This moving scroll of a dry vacuum pump (400 a year) runs at 1,800 rpm, circling at 6.5 mm radius without turning in a fixed spiral of 22 mm pitch, 4.5 mm walls and 36 mm depth, made of quarter arcs about a 5.5 mm square, from 12 mm radius over 3.75 turns. On its axis, from z=0 at the fixed walls' tips, two 20×47×14 mm steel bearings fill z=-48 to -20, with a 27×4 mm cap and its M6 screw in front, tightened from the front; a retainer behind has three M4 holes on 59 mm, and a bellows flange of 112 mm bore seals at z=-12 with six M4 on 168 mm. Gas arrives from behind through a 208 mm housing bore, 2.3×3 mm PTFE strips seal both spirals' tips, and thrust is 1.35 kN forward at about 65 °C.

Each kilogram that circles loads the crank with (188 rad/s)² × 0.0065 m = 230 N, so I mill the scroll from aluminium. Its 4.2 mm wall and twice 6.5 mm of orbit take 17.2 of the channel's 17.5 mm. That leaves 0.15 mm at each flank before anodising, and the spirals never touch.

The plate lies 0.2 mm below the fixed tips and the wall is 36 mm high, which gives 0.2 mm at both tips. A groove 2.5 mm wide and 2.95 mm deep lets gas lift the strip across that gap. The other strip rubs on the plate, hence hard anodising.

The bearing bore is 0.06 mm tight, because warm aluminium outgrows steel by about 0.025 mm here. It is 27.7 mm deep, so the retainer clamps the rings before it meets the hub.

The 194 mm plate comes within 0.5 mm of the housing, so a 6 mm deep notch in its rim admits gas. The central hole passes the crank screw and is threaded M15×1 for a sealing plug. The screw's head stays 5 mm deep in it and turns with the crank. A plain 10.3 mm hole would leave a knurled M6 head, up to 10.22 mm, only 0.04 mm a side, so the head could rub. I therefore open the hole from behind to 12 mm, from z=-15 to -9.5, which gives the head 0.89 mm a side and 0.5 mm in front, and leaves the plug's seat at z=-7 whole.

The model, in CadQuery:

```python
"""Orbiting scroll."""

import math
import cadquery as cq


def polar(radius, degrees):
    return radius * math.cos(math.radians(degrees)), radius * math.sin(math.radians(degrees))


def circle_of(radius, count, start=0):
    return [polar(radius, start + 360 * k / count) for k in range(count)]


PITCH = {3: 0.5, 4: 0.7, 5: 0.8, 6: 1, 8: 1.25}
WRAP_PITCH, WRAP_T, WRAP_H, WRAP_START_R, WRAP_SWEEP = 22, 4.5, 36, 12, 1350  # one start, 236 cm3 a turn
FLANK_GAP, TIP_GAP = 0.15, 0.2  # before anodising
SEAL_W = 2.5
SEAL_H = 3
SEAL_SWEEP = (10, 1335)
SEAL_LIFT = 0.15
SEAL_GROOVE_DEPTH = SEAL_H - TIP_GAP + SEAL_LIFT
PLATE_R, PLATE_BACK, HUB_D, HUB_END = 97, -12, 70, -48
FRONT_BELLOWS_SCREWS = circle_of(84, 6)
NIP = 0.3
CRANK_BEARING = (20, 47, 14)
CRANK_RETAINER_SCREWS = circle_of(29.5, 3, 30)
HUB_TIGHT = 0.06
MIDDLE = [(0, 0)]


def bore(d, z0, z1, spots=MIDDLE):
    return cq.Workplane("XY", origin=(0, 0, z0)).pushPoints(spots).circle(d / 2).extrude(z1 - z0)


def tapped(m, mouth, end, spots=MIDDLE):
    """Blind threads, drilled three pitches deeper than they are tapped."""
    drill = round(m - PITCH[m] + 0.01, 1)
    return bore(m, mouth, end, spots).union(bore(drill, end, end + 3 * PITCH[m], spots))


def spiral_point(angle, offset=0):
    """The scrolls' spiral is the involute of a square: quarter circles about its corners."""
    quarter, side = int(angle // 90), WRAP_PITCH / 4
    cx, cy = polar(side / math.sqrt(2), 135 + 90 * quarter)
    x, y = polar(WRAP_START_R + side * quarter + offset, angle)
    return cx + x, cy + y


def spiral_flank(sketch, stops, offset):
    for a, b in zip(stops, stops[1:]):
        sketch = sketch.threePointArc(spiral_point((a + b) / 2, offset), spiral_point(b, offset))
    return sketch


def spiral_end(angle, reach):
    x, y = spiral_point(angle)
    dx, dy = polar(reach, angle + 90)
    return x + dx, y + dy


def spiral_band(start, end, width, z0, z1):
    half = width / 2
    stops = [start, *range(90 * (start // 90 + 1), end, 90), end]
    plane = cq.Plane(origin=(0, 0, z0), xDir=(-1, 0, 0), normal=(0, 0, 1))
    rim = cq.Workplane(plane).moveTo(*spiral_point(start, half))
    rim = spiral_flank(rim, stops, half)
    rim = rim.threePointArc(spiral_end(end, half), spiral_point(end, -half))
    rim = spiral_flank(rim, stops[::-1], -half)
    rim = rim.threePointArc(spiral_end(start, -half), spiral_point(start, half))
    return rim.close().extrude(z1 - z0)


CRANK_END = HUB_END + 2 * CRANK_BEARING[2]
BELLOWS_SPIGOT = 112
PLUG_THREAD = 15
PLUG_SEAT = -7
PLUG_PILOT = 10
GAS_NOTCH = (60, polar(121, 112))  # diameter, centre
HEAD_ROOM = (12, -9.5)  # diameter, front end

face, tip, seat = -TIP_GAP, WRAP_H - TIP_GAP, (CRANK_BEARING[1] - HUB_TIGHT) / 2

scroll = (
    cq.Workplane("XZ")
    .polyline([
        (0, face), (PLATE_R, face), (PLATE_R, -7), (90, PLATE_BACK),
        (BELLOWS_SPIGOT / 2 - 0.03, PLATE_BACK), (BELLOWS_SPIGOT / 2 - 0.03, PLATE_BACK - 3),
        (HUB_D / 2 + 3, PLATE_BACK - 3), (HUB_D / 2, PLATE_BACK - 6),
        (HUB_D / 2, HUB_END + NIP), (seat, HUB_END + NIP), (seat, CRANK_END),
        (19.5, CRANK_END), (19.5, CRANK_END + 5), (0, CRANK_END + 5),
    ])
    .close()
    .revolve(360, (0, 0, 0), (0, 1, 0))
    .union(spiral_band(0, WRAP_SWEEP, WRAP_T - 2 * FLANK_GAP, face, tip))
    .cut(spiral_band(*SEAL_SWEEP, SEAL_W, tip - SEAL_GROOVE_DEPTH, tip))
    .cut(bore(GAS_NOTCH[0], PLATE_BACK, face, GAS_NOTCH[1:]))  # the gas enters past this notch
    .cut(bore(PLUG_PILOT + 0.3, CRANK_END, face))
    .cut(bore(HEAD_ROOM[0], CRANK_END, HEAD_ROOM[1]))  # the crank screw's head turns in here
    .cut(bore(PLUG_THREAD - 1, PLUG_SEAT, face))
    .cut(bore(PLUG_THREAD, PLUG_SEAT + 1.6, face))
    .cut(tapped(4, PLATE_BACK, PLATE_BACK + 7, FRONT_BELLOWS_SCREWS))
    .cut(tapped(4, HUB_END, HUB_END + 9, CRANK_RETAINER_SCREWS))
)

result = scroll
```
